- Floor, front and back of a 48 V battery case on an industrial vehicle.
- Datum: x from the case's middle to the driver's left, y rearward from the middle, z from the deck it stands on.
- End plates close it at x ±363. They carry the hoisting eyes.
- Lid: underside at z 297. Its lips hang outside the front and back, 514 apart inside.
- Deck bolts: four M10 at x ±328, y ±215.
- Contents: 85 kg of cells and electronics. Cells reach y ±182.
- Rails: two, of 12 mm steel, welded to the floor at x −357 to −307 and 237 to 357, y ±235. The cells are screwed to them, and the deck bolts pass through them.
- Inside the front wall: power socket at x 90, z 165, nose 60 × 36 with 6 mm corners passing through, M5 at ±40; fuse at x 195, z 218, M5 at ±35.
- Loads: contents hoisted with a factor of two, 1,670 N; 2,230 N of goods on the lid.
- Indoors; 100 a year.

Floor and two walls make a U, so one 3 mm S235 sheet, laser cut and bent twice, gives three sides with no seam along the bottom edges. The end plates are welded on to its open ends.

Outside it measures 508 mm from front to back, which leaves the lid's lips 3 mm on each side. The walls rise to z 297, so the lid rests on their full length. 1,115 N on each 726 mm wall is about 0.5 MPa. When the case is hoisted, each end weld follows the U for about 1,100 mm, so the mean shear in the sheet there is under 1 MPa.

The front wall's inner face lies 69 mm ahead of the cells, room for the socket and fuse. The socket's opening is 61 × 37 mm, 0.5 mm clear all round. Its screws, like the fuse's, pass through 5.5 mm holes from outside.

Four 11 mm holes in the floor take the deck bolts. Powder coated after welding.

The model, in build123d:

```python
"""Battery tub."""

import math
from build123d import *

UP = (0, 0, 1)
LEFT = (1, 0, 0)
BACK = (0, 1, 0)
AHEAD = (0, -1, 0)
SIDES = (1, -1)
ON_BASE = (Align.CENTER, Align.CENTER, Align.MIN)
SHEET = 3
PLATE = 5
THICK = 12
BEND = {2: 3, 3: 3, 4: 5, 5: 5, 8: 10}
CLEAR = {3: 3.4, 4: 4.5, 5: 5.5, 6: 6.6, 8: 9, 10: 11, 12: 13.5}
REAR_Y = 305
DECK_Z = 635
CAMERA_Z = 1297
FRAME_T = 4
FRAME_Y = -976
PANEL_Z = 460
BATTERY_HALF = 368
BATTERY_TOP = 935
BATTERY_LENGTH = 520
BATTERY_Y = REAR_Y - BATTERY_LENGTH / 2
LID_PLAY = 3
TUB_HALF = BATTERY_LENGTH / 2 - SHEET - LID_PLAY
HOLD_DOWN = (656, 430)
PLUG_X = 90
PLUG_Z = 165
PLUG_NOSE = (60, 36, 20)


def side_view(x):
    return Plane.YZ.offset(x)


def at(x, y, z, way=UP):
    """A place whose z axis points that way, and whose y axis points up where it can."""
    across = Vector(UP).cross(Vector(way))
    return Plane((x, y, z), x_dir=across if across.length > 1e-6 else LEFT, z_dir=way).location


def corners_of(pitch):
    return [(sx * pitch[0] / 2, sy * pitch[1] / 2) for sx in SIDES for sy in SIDES]


def pair_of(pitch):
    return [(s * pitch / 2, 0) for s in SIDES]


def under(place, points, depth):
    """Screw places behind the plate that a piece stands on."""
    return [place * Pos(x, y, -depth) * Rot(180, 0, 0) for x, y in points]


def both(half):
    """Half an outline and its mirror image."""
    return [*half, *((-c[0], *c[1:]) for c in reversed(half))]


def shifted(points, by):
    """A chain of straight lines moved to its left."""
    points = [Vector(*p) for p in points]
    normals = [Vector(UP).cross(b - a).normalized() for a, b in zip(points, points[1:])]
    return [tuple(p + (m + n) * (by / (1 + m.dot(n))))[:2] for p, m, n in zip(points, normals[:1] + normals, normals + normals[-1:])]


class Outline(BaseSketchObject):
    """A polygon; a corner (x, y, r) is rounded."""

    def __init__(self, *corners, mode=Mode.ADD):
        points, bends = [Vector(*c[:2]) for c in corners], []
        for corner, before, here, after in zip(corners, points[-1:] + points, points, points[1:] + points):
            u, v, r = (before - here).normalized(), (after - here).normalized(), sum(corner[2:])
            half = math.radians(u.get_angle(v)) / 2
            bends.append((here + u * (r / math.tan(half)), here + (u + v).normalized() * (r / math.sin(half) - r), here + v * (r / math.tan(half))) if r else (here,))
        edges = [Edge.make_three_point_arc(*b) for b in bends if len(b) == 3]
        edges += [Edge.make_line(a[-1], b[0]) for a, b in zip(bends, bends[1:] + bends) if (a[-1] - b[0]).length > 1e-6]
        super().__init__(Face(Wire.combine(edges)[0]), mode=mode)


class Folded(Outline):
    """The section of a bent sheet: one face follows the points, and the metal lies to their left."""

    def __init__(self, points, t):
        lefts = [(Vector(*b) - Vector(*a)).cross(Vector(*c) - Vector(*b)).Z > 0 for a, b, c in zip(points, points[1:], points[2:])]
        near = [0, *(BEND[t] + t * left for left in lefts), 0]
        far = [0, *(BEND[t] + t * (not left) for left in lefts), 0]
        super().__init__(*((*p, r) for p, r in zip(points, near)), *reversed([(*p, r) for p, r in zip(shifted(points, t), far)]))


def holes(places, d, depth=THICK + 1):
    with Locations(*places):
        Hole(d / 2, depth)


def boss(d, z0, z1, points=((0, 0),), mode=Mode.ADD):
    with Locations(*((x, y, z0) for x, y in points)):
        Cylinder(d / 2, z1 - z0, align=ON_BASE, mode=mode)


def bore(d, z0, z1, points=((0, 0),)):
    boss(d, z0, z1, points, Mode.SUBTRACT)


BATTERY = Pos(0, BATTERY_Y, DECK_Z)
on_panel = lambda x, y: at(x, y, PANEL_Z + PLATE)
behind_frame = lambda x, z: at(x, FRAME_Y + FRAME_T, z, BACK)
in_battery = lambda x, z: BATTERY * at(x, SHEET - TUB_HALF, z, BACK)
BATTERY_UNITS = {
    "Main fuse": (in_battery(195, 218), (90, 36, 33), pair_of(70)),
    "Battery socket": (in_battery(PLUG_X, PLUG_Z), (108, 70, 33), pair_of(80)),
}
PANEL_UNITS = {
    "Inverter": (on_panel(-55, 65), (210, 150, 70), corners_of((180, 120))),
    "Contactor": (on_panel(112, 20), (70, 56, 80), pair_of(50)),
    "Fuse block": (on_panel(122, 145), (126, 50, 32), pair_of(70)),
    "Hitch relay": (on_panel(128, 85), (70, 36, 40), pair_of(50)),
    "Converter": (on_panel(-65, 205), (190, 90, 48), corners_of((160, 70))),
}
FRAME_UNITS = {
    "Computer": (behind_frame(-195, 880), (250, 170, 76), corners_of((210, 130))),
    "Steering drive": (behind_frame(255, 850), (130, 100, 42), [(0, 35), (0, -35)]),
    "Safety controller": (behind_frame(125, 1030), (144, 100, 42), pair_of(110)),
    "Supply block": (behind_frame(120, 940), (116, 40, 30), pair_of(80)),
    "Ethernet switch": (behind_frame(-115, 1070), (120, 70, 30), pair_of(90)),
    "Inertial unit": (behind_frame(0, 1185), (56, 44, 22), pair_of(40)),
    "Spot socket": (behind_frame(100, 1135), (44, 24, 16), pair_of(30)),
    "Antenna socket": (behind_frame(-100, 1135), (44, 24, 16), pair_of(30)),
    "Camera": (at(0, FRAME_Y, CAMERA_Z, AHEAD), (44, 32, 24), pair_of(30)),
}
UNITS = BATTERY_UNITS | PANEL_UNITS | FRAME_UNITS
LID_UNDER = BATTERY_TOP - DECK_Z - SHEET
BATTERY_UNIT_SCREWS = [p for place, _, points in BATTERY_UNITS.values() for p in under(place, points, SHEET)]


def seen_from(place, places):
    return [place.inverse() * p for p in places]


here = Location()

with BuildPart() as tub:
    with BuildSketch(side_view(0)):
        Folded(both([(-TUB_HALF, LID_UNDER), (-TUB_HALF, 0)]), SHEET)
    extrude(amount=BATTERY_HALF - PLATE, both=True)
    with BuildSketch(Plane(BATTERY.inverse() * UNITS["Battery socket"][0])):
        RectangleRounded(PLUG_NOSE[0] + 1, PLUG_NOSE[1] + 1, 6.5)
    extrude(amount=-SHEET, mode=Mode.SUBTRACT)
    bore(CLEAR[10], 0, SHEET, corners_of(HOLD_DOWN))
    holes(seen_from(BATTERY, BATTERY_UNIT_SCREWS), CLEAR[5])

result = tub.part
```
